- Job: floor of a nursery chest of drawers; it passes the load to five legs. 1,500 a year.
- Datum: middle of the width, front edge, upper face. Body 1,280 wide; back panel 481 behind the datum.
- Side boards, 18 thick, stand on it at x ±631; a divider, 18 thick, at x 204.
- Connector bolts (thread 5 x 11) at y 52 and 436, but 100 and 436 on the left. Dowels of 8, 10 deep, at y 84 and 404, but 52 and 404 on the left.
- Legs of 48 diameter below at x ±593, y 24 and 433, and at x 174, y 228.5. Each has an M8 stud standing 16 up.
- Back panel, 3 thick: screws 3.5 x 16 at x ±100, ±320, ±540, 9 below the datum.
- The divider brings down 400 N.
- Heated room, damp wiping.

The bottom has to spread point loads to the legs and hold four kinds of fitting. A plain MDF board does this: 1,280 x 481 x 18 mm, CNC routed, bored and lacquered, with edges eased to 1 mm.

The fifth leg stands 30 mm from the divider's centre line, so the 400 N goes almost straight down. On the corner legs alone the board would sag about 18 mm.

Bolt pilots are 3.5 mm and 12 deep, and dowel holes 11 deep. Both stop at least 6 mm above the underside.

Screw threads cut in MDF would strip as legs are pushed about, so each stud gets a steel drive-in nut from above. Its hole is 10 mm through, with a recess 1.5 mm deep for the flange. The stud then pulls the flange down onto the board, not out of it.

The back's screws enter 2.5 mm pilots at mid-thickness in the rear edge.

The part in OpenSCAD (millimetres):

```openscad
// Bottom. The origin is the middle of the board, 240.5 behind the brief's datum and 9 below it.

$fn = 96;
FINE_FN = 32; // facets of the eased edges and the small holes

WIDTH = 1280;
DEPTH = 550;
BOARD = 18; // MDF of the body
PANEL = 3; // fibreboard of back and drawer bases
EASE = 1; // radius on the edges of lacquered boards
POST = 66;
LEG_IN = 47;
LEG_FRONT = 24;
LEG_REAR = 48;
MID_LEG_X = 174;
FRONT_W = 765;
SIDE_GAP = 3;
SLIDE_INSET = 2; // keeps the slides clear of the post, and of the door however it is adjusted
BACK_SCREW_X = [-540, -320, -100, 100, 320, 540];
X_OUT = WIDTH / 2;
X_POST = X_OUT - POST;
X_DOOR = -X_POST + FRONT_W + 2 * SIDE_GAP; // the shut door's free edge
X_BAY = X_DOOR - SLIDE_INSET;
X_DIV = X_BAY + BOARD / 2;
X_SIDE = X_OUT - BOARD / 2;
Y_BACK = DEPTH - POST - PANEL;
CAM_Y = [52, 436];
BOLT_PILOT = 3.5;
BOLT_L = 11;
DOWEL_D = 8;
DOWEL_IN = 10;
DOWEL_Y = [84, 404];
// the left front cams lie clear of the batten
LEFT_CAM_Y = [100, CAM_Y[1]];
LEFT_DOWEL_Y = [CAM_Y[0], DOWEL_Y[1]];
BACK_SCREW_L = 16;
BACK_SCREW_PILOT = 2.5;
TIP_ROOM = 1; // under screws, bolts, dowels and pins
NUT_D = 10;
NUT_FLANGE = 16;
NUT_LIP = 1.5;
LEG_AT = concat(
    [for (s = [-1, 1], y = [LEG_FRONT, Y_BACK - LEG_REAR]) [s * (X_OUT - LEG_IN), y]],
    [[MID_LEG_X, (LEG_FRONT + Y_BACK - LEG_REAR) / 2]]
);

cams = concat(
    [for (y = LEFT_CAM_Y) [-X_SIDE, y]],
    [for (x = [X_DIV, X_SIDE], y = CAM_Y) [x, y]]
);
dowels = concat(
    [for (y = LEFT_DOWEL_Y) [-X_SIDE, y]],
    [for (x = [X_DIV, X_SIDE], y = DOWEL_Y) [x, y]]
);

eps = 0.01;

// Ball with vertices on its poles, so that the board keeps its full thickness
module ball(r) {
    rotate_extrude()
        intersection() {
            circle(r);
            translate([0, -r]) square([r, 2 * r]);
        }
}

module eased_board(size, r) {
    hull()
        for (x = [-1, 1], y = [-1, 1], z = [-1, 1])
            translate([x * (size[0] / 2 - r), y * (size[1] / 2 - r), z * (size[2] / 2 - r)])
                ball(r, $fn = FINE_FN);
}

// Hole sunk from z = 0
module hole(d, depth) {
    translate([0, 0, -depth]) cylinder(d = d, h = depth + eps);
}

module bottom() {
    difference() {
        eased_board([WIDTH, Y_BACK, BOARD], EASE);

        // The top face is drilled with y measured from the front edge
        translate([0, -Y_BACK / 2, BOARD / 2]) {
            for (p = cams) translate(p) hole(BOLT_PILOT, BOLT_L + TIP_ROOM, $fn = FINE_FN);
            for (p = dowels) translate(p) hole(DOWEL_D, DOWEL_IN + TIP_ROOM, $fn = FINE_FN);
            for (p = LEG_AT) translate(p) {
                hole(NUT_D, BOARD + eps);
                hole(NUT_FLANGE + 0.5, NUT_LIP);
            }
        }

        back_pilots();
    }
}

// Pilots for the screws that come through the back panel
module back_pilots() {
    for (x = BACK_SCREW_X)
        translate([x, Y_BACK / 2, 0])
            rotate([-90, 0, 0])
                hole(BACK_SCREW_PILOT, BACK_SCREW_L + TIP_ROOM - PANEL, $fn = FINE_FN);
}

bottom();
```
